A flat battery fuse is a riveted stack, and this plate closes it on each face. The user looks through it to see whether the fuse has blown. 400,000 are needed a year.

Sizes are from the plate's centre, x along it.
- Lies flat on, and flush with, a mica plate of 36.6 x 22.2 mm with 0.5 mm corners.
- Four 2.3 mm rivets at (±10.8, ±7.1) clamp it and may each push sideways with 285 N.
- Holds a clear pane 0.35 mm thick and 32 mm long, 12.2 wide out to x = ±4, tapering to 7 at the ends, with 2 mm corners. The pane is cemented in and must not stand proud of the inner face. Gas at up to 5 bar pushes it outwards.
- Clear view through the centre of at least 11 mm along x and 7 mm across.
- Bending at the middle: up to 420 N mm.
- Room for its thickness: 2.3 mm.
- Must insulate in damp, salty air and put itself out (V-0).

GPO-3 laminate insulates, resists tracking and is rated V-0. The pane needs a recess, which a blanking die can't form, so the plate is drilled and routed from its inner face in one set-up.

The recess follows the pane with 0.2 mm of play and is 0.4 mm deep, which leaves 0.05 mm for cement. Opening it on the inside makes the gas press the pane onto its ledge. The 12.2 x 8.2 mm window has round ends and leaves the pane 2 mm of ledge at its sides. The recess's 2 mm corners admit a 3.175 mm cutter, and its taper leaves 1.0 mm of wall beside the rivet holes.

At 1.5 mm thick, with 1.1 mm under the recess, the two strips beside the window have a section modulus of 4.16 mm³: 420 / 4.16 = 101 MPa, against about 125 for the laminate. Rivet holes of 2.4 mm fit closely, and bear at 285 / (2.3 x 1.5) = 83 MPa.

CAD program (build123d, mm):

```python
"""Outer plate."""

from build123d import *

ELEMENT_L = 28
BODY_L, BODY_W, PLATE_T, BODY_R = 36.6, 22.2, 1.5, 0.5
WINDOW_L, WINDOW_W = 12.2, 8.2
RIVET_DX, RIVET_DY, HOLE_D = 21.6, 14.2, 2.4
PANE_LAP, PANE_R = 2, 2
PANE_SIDE_L, PANE_END_W = 8, 7  # tapered to pass between the rivets
REBATE_DEPTH, REBATE_PLAY = 0.4, 0.2  # with room for the cement
LEDGE_T = PLATE_T - REBATE_DEPTH


def both_ends(half):
    """A closed outline from the corners of its +x half."""
    return half + [(-x, *rest) for x, *rest in reversed(half)]


def pane_corners(play=0):
    end = (ELEMENT_L / 2 + PANE_LAP + play, PANE_END_W / 2 + play)
    side = (PANE_SIDE_L / 2, WINDOW_W / 2 + PANE_LAP + play)
    return both_ends([(x, -y) for x, y in (side, end)] + [end, side])


RIVETS = [(sx * RIVET_DX / 2, sy * RIVET_DY / 2) for sx, sy in ((-1, -1), (-1, 1), (1, 1), (1, -1))]


def plate(thickness, hole_d):
    with BuildPart() as part:
        with BuildSketch():
            RectangleRounded(BODY_L, BODY_W, BODY_R)
            SlotOverall(WINDOW_L, WINDOW_W, mode=Mode.SUBTRACT)
        extrude(amount=thickness)
        with Locations(*RIVETS):
            Hole(hole_d / 2)
    return part.part


with BuildPart() as outer:
    add(plate(PLATE_T, HOLE_D))
    with BuildSketch(Plane.XY.offset(LEDGE_T)) as rebate:
        Polygon(*pane_corners(REBATE_PLAY), align=None)
        fillet(rebate.vertices(), PANE_R)
    extrude(amount=REBATE_DEPTH, mode=Mode.SUBTRACT)

result = outer.part
```
